Please design the plate that a drone's motor stands on, inside a plastic pod made in two halves.

Everything is measured from the motor's axis. The halves close round your part with a groove for a 3 mm plate. The groove's floor is at a radius of just over 51 and its ledges reach in to 47. At two opposite places a lug 5 wide comes in to a radius of 48.5. The motor's foot is 64 across, with four M4 threads on a 40 circle, at 45° to the line through the lugs, and a 24 mm opening in its centre that must stay free. Three phase leads of 3 mm come up 28 out, side by side at 5 pitch, a quarter turn from the lugs. Two M3 screws, 39 out and in line with the lugs, hold posts that carry the pod's lid.

Thrust is 81 N upward and torque 3.3 N·m. Cooling air and some rain pass through the pod. With six to an aircraft, 600 a year.

The groove asks for a flat 3 mm disc, so this is a laser-cut profile in 6061-T6, tumbled. At 101.6 across it reaches almost 4 mm into the groove all round, which gives the plastic a broad ledge to pull on and a good bond.

Between a 50 mm hub under the motor's screws and the rim, six spokes 8 wide are enough. Each takes 81 / 6 = 13.5 N over 21.5 mm, which is 290 N·mm on 12 mm³, or 24 MPa. The windows between them save mass, let air through and pass the phase leads. Their corners are rounded 2 mm.

Two spokes run toward the lugs and carry the lid posts' holes. Notches 5.3 wide in the rim fit over the lugs, so the motor's 3.3 N·m presses about 33 N on each and doesn't rest on the adhesive alone. A 28 mm hole in the centre leaves the opening in the motor's foot free.

The part in FreeCAD (millimetres):

```python
"""Motor seat."""

import math
import FreeCAD as App
import Part
from FreeCAD import Vector

CLEAR = {3: 3.4, 4: 4.5}
SEAT_T = 3
SEAT_D = 101.6
SEAT_HUB_D = 50
SEAT_SPOKE = 8
SEAT_RIM_R = 46.5
SEAT_EYE, SEAT_LUG_W, SEAT_LUG_R = 28, 5, 48.5  # a lug in each half's groove clocks the seat
LID_POST_Y = 39
MOTOR_PCD = 40
SIDES = (-1, 1)
Z = Vector(0, 0, 1)


def sin(degrees):
    return math.sin(math.radians(degrees))


def cos(degrees):
    return math.cos(math.radians(degrees))


def circle_of(pcd, count=4, start=45):
    return [(pcd / 2 * cos(start + 360 * k / count), pcd / 2 * sin(start + 360 * k / count)) for k in range(count)]


def seat_window():
    """The opening on +x, between the spokes at -30 and 30 degrees."""
    def corner(radius, side):
        angle = side * (30 - math.degrees(math.asin(SEAT_SPOKE / 2 / radius)))
        return Vector(radius * cos(angle), radius * sin(angle), 0)

    hub_r = SEAT_HUB_D / 2
    a, b = corner(hub_r, -1), corner(SEAT_RIM_R, -1)
    c, d = corner(SEAT_RIM_R, 1), corner(hub_r, 1)
    outline = Part.Wire([
        Part.LineSegment(a, b).toShape(),
        Part.Arc(b, Vector(SEAT_RIM_R, 0, 0), c).toShape(),
        Part.LineSegment(c, d).toShape(),
        Part.Arc(d, Vector(hub_r, 0, 0), a).toShape(),
    ])
    window = Part.Face(outline).extrude(Vector(0, 0, SEAT_T))
    return window.makeFillet(2, [e for e in window.Edges if e.BoundBox.ZLength > SEAT_T / 2])


seat = Part.makeCylinder(SEAT_D / 2, SEAT_T)
seat.rotate(Vector(0, 0, 0), Z, 90)  # puts the seam in a lug's notch

window = seat_window()
cuts = [window.rotated(Vector(0, 0, 0), Z, angle) for angle in range(0, 360, 60)]
cuts.append(Part.makeCylinder(SEAT_EYE / 2, SEAT_T))

notch_w, notch_h = SEAT_LUG_W + 0.3, SEAT_D - 2 * SEAT_LUG_R + 0.6
for side in SIDES:
    cuts.append(Part.makeBox(notch_w, notch_h, SEAT_T,
                             Vector(-notch_w / 2, side * SEAT_D / 2 - notch_h / 2, 0)))
for x, y in circle_of(MOTOR_PCD):
    cuts.append(Part.makeCylinder(CLEAR[4] / 2, SEAT_T, Vector(x, y, 0)))
for side in SIDES:
    cuts.append(Part.makeCylinder(CLEAR[3] / 2, SEAT_T, Vector(0, side * LID_POST_Y, 0)))

result = seat.cut(cuts)
Part.show(result)
```
